- Frame and cylinder of a pneumatic gripper; 1,000 a year. Datum: centre of jaw face, X jaw travel, −Y front, Z up.
- Two steel jaws: core 10 mm, 14.6 over three ribs a side (Z 3.2, 6.3, 9.4; 0.7 mm tips, 17° flanks), top Z 12.4, outer ends X ±31.8 closed. Wheel-ground flanks: only the outer 0.55 mm between ribs.
- Wedge: 19.6 x 7.9 mm, top Z 13.8; rod 6.97, O-ring 7 x 1.2.
- Cover: 22.8 x 24.2 mm, R3; M2 at ±7.5/±9.3.
- Oval piston 23.76 x 19.76 mm, underside Z 20.5 to 16; spring, 11 mm inside, stands on Z 16.
- Housing: 42 x 30 mm at Z 31, tongue 27.6 wide to Z 26.1; M3 at ±17.5/±4.5; sleeves 4.95 at ±17.5/11; 1 mm gasket, air holes ±11.5/±9.
- M3 mounting bolts: ±17.5/±11 upright; X ±17.5, Z 16.5 crosswise.
- M5 fittings: front, X ±12, Z 21. Switches: 4 mm, X ±2.5.
- Back: M3 direct ports, X ±12, Z 21; 6 mm centring sleeves round the crosswise bolts, 3 mm deep. Purge: M5, front and back, X 0, Z 6.3. Label: 20 x 5.2 mm, front, X −16.2, Z 7.2. Accessories: M2 in the end faces, Y ±9.25, Z 10.8.
- 6.5 bar; 11.6 N m tilt per jaw.

The body must be a light cylinder and a hard guide at once. I mill it from 7075-T6 bar, since 1,000 a year does not pay for a casting die, and hard anodise it 25 µm. The jaw grooves run the full 65 mm and are broached. Each flank is cut 0.0175 mm clear; the coating grows 0.0125 mm, which leaves 0.01 mm in all. Between ribs the teeth are relieved 0.1 mm behind the jaw's ground land. The coating also takes 0.05 mm off a thread's pitch diameter, so the threads are cut with taps 0.1 mm over 6H and gauge 6H once coated.

Only the guide is 65 mm long. Above Z 18 the body narrows to the housing's 42 mm, which saves mass.

The cylinder is 24 x 20 mm, with a 30 degree lead-in for the seal. A 10.6 mm boss on its floor centres the spring, carries the O-ring groove and guides the rod over 8.7 mm below it.

The gasket's seat is 0.65 mm deep, so the sheet is squeezed to 0.75 mm with a wall behind it. The switch slots stop 1.6 mm short of the bore.

The model, in CadQuery:

```python
"""Body."""

import cadquery as cq
from math import cos, radians, tan

# Threads are given as size, length of thread, depth of the tap drill
PITCH = {2: 0.4, 3: 0.5, 4: 0.7, 5: 0.8}
DRILL_POINT = 140
MOUTH = 0.15  # chamfer at a hole's mouth
LEAD_IN = 0.3  # chamfer where a piece is fed in
SEAM = 0.15  # break of the body's edges along the housing
CORNER = 0.3  # break of an upright corner
M3_CLEAR = 3.4
COAT_UM = 25  # hard anodising; half of it grows outward
COAT_ROOM = 0.03  # an H7 seat is reamed so much over, for the hard anodising
BODY_L, BODY_W, BODY_H = 65, 30, 31
GUIDE_H = 18
NECK_L = 42
BEVEL_L, BEVEL_W = 4.7, 2.2
FACE_CHAMFER, END_CHAMFER = 2.5, 0.6  # round the jaw face: its long edges, its ends
END_BREAK = 0.4  # of the upright corners between bevels and end faces
STEP_L, STEP_DEPTH = 28, 5
STEP_Z = BODY_H - STEP_DEPTH
END_HOLE, END_HOLE_Y, END_HOLE_Z = (2, 4, 5.5), 9.25, 10.8  # for accessories
CHANNEL_W, CHANNEL_H = 10.3, 12.5
GROOVES_W = 15
RIB_Z, RIB_PITCH = 6.3, 3.1
RIB_H, RIB_TIP, RIB_FLANK = 2.3, 0.7, 17
GUIDE_PLAY = 0.01  # each jaw is ground to its anodised body, stays with it, and runs in PTFE grease
RIB_PLAY = (GUIDE_PLAY + COAT_UM / 1000) / 2  # on each flank before anodising
RIB_LAND, TOOTH_RELIEF = 0.55, 0.1  # between the ribs the wheel reaches this much of a flank, and the body's teeth clear the rest
RIB_LEVELS = [RIB_Z + k * RIB_PITCH for k in (-1, 0, 1)]
MOUNT_X, MOUNT_Y = 17.5, 11
CENTRING_D = 6 + COAT_ROOM
CENTRING_DEPTH = 3
CENTRED_MOUNTS = [(-MOUNT_X, -MOUNT_Y), (MOUNT_X, MOUNT_Y)]
PLAIN_MOUNTS = [(-MOUNT_X, MOUNT_Y), (MOUNT_X, -MOUNT_Y)]
BOLT_BORE_D, BOLT_BORE_DEPTH = 5.8, 12  # for M3 bolts from the jaw face
SIDE_BORE_Z = 16.5
SIDE_BORE_D, SIDE_BORE_DEPTH = 6, 8  # in front, for the heads of M3 bolts
BORE_L, BORE_W = 24, 20
FLOOR_Z = 16
BOSS_D = 10.6  # rises to the step: it guides the rod, carries its seal and centres the spring
ROD_SIZE = 7
ROD_BORE = ROD_SIZE + COAT_ROOM
ROD_GROOVE_D, ROD_GROOVE_W, ROD_GROOVE_Z = 9, 1.6, 24  # leaves 8.7 of bearing below it
WEDGE_ROOM_L, WEDGE_ROOM_W, WEDGE_ROOM_R, WEDGE_ROOM_Z = 24, 8.6, 2.7, 14.2
SEAL_LEAD = 30  # degrees of the bore's lead-in
PORT, PORT_X, PORT_Z = (5, 5.4, 6.7), 12, 21
BACK_PORT = (3, 4, 6.7)
AIR_D = 2
RISER_X, RISER_Y = 11.5, 9
RISERS = [(sx * RISER_X, sy * RISER_Y) for sx in (-1, 1) for sy in (-1, 1)]
CROSS_PLUG, CROSS_X, CROSS_Z = (3, 4, 5.2), 10.8, 16.4
CROSS_DEPTH = 12
PURGE = (5, 6.5, 7.8)  # opens into the middle groove of the guide
SLOT_D, SLOT_X, SLOT_Y, SLOT_END_Z = 4.2, 2.5, -13.7, 11.3
SLOT_ENTRY_D, SLOT_ENTRY_DEPTH = 4.3, 3.5
SLOTS = [(-SLOT_X, SLOT_Y), (SLOT_X, SLOT_Y)]
LABEL_L, LABEL_W, LABEL_T = 20, 5.2, 0.3
LABEL_X, LABEL_Z, LABEL_GAP = -16.2, 7.2, 0.15
SCREW_Y = 4.5
SCREW_HOLE = (3, 7, 8.5)
SCREWS = [(sx * MOUNT_X, sy * SCREW_Y) for sx in (-1, 1) for sy in (-1, 1)]
SLEEVE_D = 5
SLEEVE_SEAT = 2.5
SLEEVES = [(-MOUNT_X, MOUNT_Y), (MOUNT_X, MOUNT_Y)]  # both at the back, so that the housing seats one way only
GASKET_W = 22.4
EAR_R = 2.2
GASKET_SEAT, GASKET_GAP = 0.65, 0.05  # its wall backs the gasket all round, at the sensor slots too
GASKET_SEAT_R = EAR_R + GASKET_GAP
GASKET_SEAT_L, GASKET_SEAT_W = 2 * (RISER_X + GASKET_SEAT_R), GASKET_W + 2 * GASKET_GAP
GASKET_Z = STEP_Z - GASKET_SEAT
JAW_W = 10
COVER_L = 22.8
COVER_W = 24.2
COVER_R = 3
COVER_SEAT, COVER_GAP = 1.2, 0.2
COVER_SCREWS = [(sx * 7.5, sy * 9.3) for sx in (-1, 1) for sy in (-1, 1)]
COVER_HOLE = (2, 4.5, 6)


def tap_drill(d):
    return d - PITCH[d]


def drill_tip(d):
    return d / 2 / tan(radians(DRILL_POINT / 2))


def tapped(thread):
    """The steps of a tapped blind hole."""
    d, depth, drilled = thread
    return (d, depth), (tap_drill(d), drilled)


def drill(body, spots, toward, *steps, mouth=MOUTH, point=True):
    """Cuts a hole of (diameter, depth) steps at each spot of the face that looks `toward`."""
    r, depth = steps[0][0] / 2, 0
    outline = [(0, 0), (r + mouth, 0)] if mouth else [(0, 0)]
    for d, end in steps:
        outline += [(d / 2, -max(depth, mouth)), (d / 2, -end)]
        depth = end
    outline.append((0, -depth - point * drill_tip(steps[-1][0])))
    cutter = cq.Workplane("XZ").polyline(outline).close().revolve(360, (0, 0, 0), (0, 1, 0)).val()
    for spot in spots:
        body = body.cut(cq.Workplane(obj=cutter.moved(cq.Location(cq.Plane(spot, normal=toward)))))
    return body


def at_height(points, z):
    return [(x, y, z) for x, y in points]


def rounded_block(length, width, r, z, height):
    """A block with rounded upright corners, standing at z."""
    return cq.Workplane("XY", origin=(0, 0, z)).rect(length, width).extrude(height).edges("|Z").fillet(r)


def cut_corners(length, width, dx, dy):
    """A rectangle with bevelled corners, clockwise."""
    x, y = length / 2, width / 2
    return [(dx - x, y), (x - dx, y), (x, y - dy), (x, dy - y), (x - dx, -y), (dx - x, -y), (-x, dy - y), (-x, y - dy)]


def guide_plan():
    """The guide section from above, clockwise."""
    x, y = BODY_L / 2, BODY_W / 2 - BEVEL_W
    corner = [(x - BEVEL_L, y + BEVEL_W), (x - END_BREAK, y + END_BREAK * BEVEL_W / BEVEL_L), (x, y - END_BREAK)]
    end = corner + [(u, -v) for u, v in reversed(corner)]
    return end + [(-u, -v) for u, v in end]


def rib_half(y, play=0):
    """Half a rib's thickness at y from the centre plane."""
    return RIB_TIP / 2 + (JAW_W / 2 + RIB_H - y) * tan(radians(RIB_FLANK)) + play / cos(radians(RIB_FLANK))


def between_ribs(z, way):
    """Whether the flank above (1) or below (-1) the rib at z faces another rib."""
    return z != RIB_LEVELS[-1 if way > 0 else 0]


def toothed(core, over, bottom, top, play=0, relief=0):
    """The section of the guide: a core with three trapezoid ribs a side."""
    root, tip, land = core / 2, over / 2, JAW_W / 2 + RIB_H - RIB_LAND
    side = [(root, bottom)]
    for z in RIB_LEVELS:
        for way in (-1, 1):
            flank = [(tip, play), (root, play)]
            if relief and between_ribs(z, way):
                flank = [(tip, play), (land, play), (land - relief, play + relief), (root, play + relief)]
            side += [(y, z + way * rib_half(y, gap)) for y, gap in flank[::way]]
    side.append((root, top))
    return side + [(-y, z) for y, z in reversed(side)]


def channel_section():
    return toothed(CHANNEL_W, GROOVES_W, 0, CHANNEL_H, play=RIB_PLAY, relief=TOOTH_RELIEF)


up, down = (0, 0, 1), (0, 0, -1)

# Guide section and neck
body = (
    cq.Workplane("XY")
    .polyline(guide_plan())
    .close()
    .extrude(GUIDE_H)
    .edges(">Z")
    .chamfer(CORNER)
    .edges("<Z")
    .chamfer(END_CHAMFER)
)
neck = (
    cq.Workplane("XY", origin=(0, 0, GUIDE_H - CORNER))
    .polyline(cut_corners(NECK_L, BODY_W, CORNER, CORNER))
    .close()
    .extrude(BODY_H - GUIDE_H + CORNER)
)
body = body.union(neck)
left_end = cq.Workplane("YZ", origin=(-BODY_L / 2, 0, 0))
body = body.cut(
    left_end.pushPoints([(-BODY_W / 2, 0), (BODY_W / 2, 0)]).polygon(4, 2 * FACE_CHAMFER).extrude(BODY_L)
)

# Jaw channel
body = body.cut(cq.Workplane("YZ", origin=(-BODY_L / 2, 0, 0)).polyline(channel_section()).close().extrude(BODY_L))
body = body.cut(rounded_block(WEDGE_ROOM_L, WEDGE_ROOM_W, WEDGE_ROOM_R, CHANNEL_H, WEDGE_ROOM_Z - CHANNEL_H))
body = body.cut(
    rounded_block(COVER_L + 2 * COVER_GAP, COVER_W + 2 * COVER_GAP, COVER_R + COVER_GAP, 0, COVER_SEAT)
)
body = drill(body, at_height(COVER_SCREWS, COVER_SEAT), down, *tapped(COVER_HOLE))

# Step for the tongue, with the gasket's seat
body = body.cut(cq.Workplane("XY", origin=(0, 0, STEP_Z)).rect(STEP_L, BODY_W).extrude(STEP_DEPTH))
body = body.edges(">Z").chamfer(SEAM)
body = body.edges("|X").filter(lambda e: abs(e.Center().z - STEP_Z) < SEAM).chamfer(SEAM)
body = body.cut(rounded_block(GASKET_SEAT_L, GASKET_SEAT_W, GASKET_SEAT_R, GASKET_Z, GASKET_SEAT))

# Oval cylinder, boss, rod bore and seal groove
body = body.cut(cq.Workplane("XY", origin=(0, 0, FLOOR_Z)).slot2D(BORE_L, BORE_W).extrude(GASKET_Z - FLOOR_Z))
body = body.cut(
    cq.Workplane("XY", origin=(0, 0, GASKET_Z))
    .slot2D(BORE_L + 2 * LEAD_IN, BORE_W + 2 * LEAD_IN)
    .extrude(-LEAD_IN / tan(radians(SEAL_LEAD)), taper=SEAL_LEAD)
)
boss = (
    cq.Workplane("XY", origin=(0, 0, FLOOR_Z))
    .circle(BOSS_D / 2)
    .extrude(STEP_Z - FLOOR_Z)
    .edges(">Z")
    .chamfer(LEAD_IN)
)
body = body.union(boss)
body = drill(body, [(0, 0, WEDGE_ROOM_Z)], down, (ROD_BORE, STEP_Z - WEDGE_ROOM_Z), mouth=LEAD_IN, point=False)
body = drill(body, [(0, 0, STEP_Z)], up, (ROD_BORE, STEP_Z - ROD_GROOVE_Z), mouth=LEAD_IN, point=False)
body = body.cut(cq.Workplane("XY", origin=(0, 0, ROD_GROOVE_Z)).cylinder(ROD_GROOVE_W, ROD_GROOVE_D / 2))

# Bolt holes, sleeve seats and the threads of the housing screws
body = drill(body, at_height(CENTRED_MOUNTS + PLAIN_MOUNTS, 0), down, (BOLT_BORE_D, BOLT_BORE_DEPTH), (M3_CLEAR, BODY_H), mouth=0, point=False)
body = drill(body, at_height(SLEEVES, BODY_H), up, (SLEEVE_D, SLEEVE_SEAT), mouth=LEAD_IN, point=False)
body = drill(body, at_height(SCREWS, BODY_H), up, *tapped(SCREW_HOLE))

# Side mounting bores, purge ports, cross drillings and air ports on both long faces
for side, bore, port in ((-1, (SIDE_BORE_D, SIDE_BORE_DEPTH), PORT), (1, (CENTRING_D, CENTRING_DEPTH), BACK_PORT)):
    y, out = side * BODY_W / 2, (0, side, 0)
    body = drill(body, [(x, y, SIDE_BORE_Z) for x in (-MOUNT_X, MOUNT_X)], out, bore, (M3_CLEAR, BODY_W / 2), mouth=LEAD_IN, point=False)
    body = drill(body, [(0, y, RIB_Z)], out, *tapped(PURGE))
    body = drill(body, [(CROSS_X, y, CROSS_Z)], out, *tapped(CROSS_PLUG))
    body = drill(body, [(CROSS_X, y, CROSS_Z)], out, (AIR_D, CROSS_DEPTH), mouth=0)
    body = drill(body, [(x, y, PORT_Z) for x in (-PORT_X, PORT_X)], out, *tapped(port), mouth=LEAD_IN)

# Risers: those on the left start at the ports, those on the right go down to the cross drillings
for x, y in RISERS:
    body = drill(body, [(x, y, GASKET_Z)], up, (AIR_D, GASKET_Z - (PORT_Z if x < 0 else CROSS_Z)), mouth=0)

# Sensor slots, label pocket and the threads in the end faces
body = drill(body, at_height(SLOTS, STEP_Z), up, (SLOT_D, STEP_Z - SLOT_END_Z), mouth=0)
body = drill(body, [(x, -BODY_W / 2, SLOT_END_Z) for x, _ in SLOTS], (0, -1, 0), (SLOT_ENTRY_D, SLOT_ENTRY_DEPTH), point=False)
body = body.cut(
    cq.Workplane("XZ", origin=(LABEL_X, -BODY_W / 2, LABEL_Z))
    .slot2D(LABEL_L + 2 * LABEL_GAP, LABEL_W + 2 * LABEL_GAP)
    .extrude(-LABEL_T)
)
for side in (-1, 1):
    body = drill(body, [(side * BODY_L / 2, y, END_HOLE_Z) for y in (-END_HOLE_Y, END_HOLE_Y)], (side, 0, 0), *tapped(END_HOLE), mouth=LEAD_IN)

result = body
```
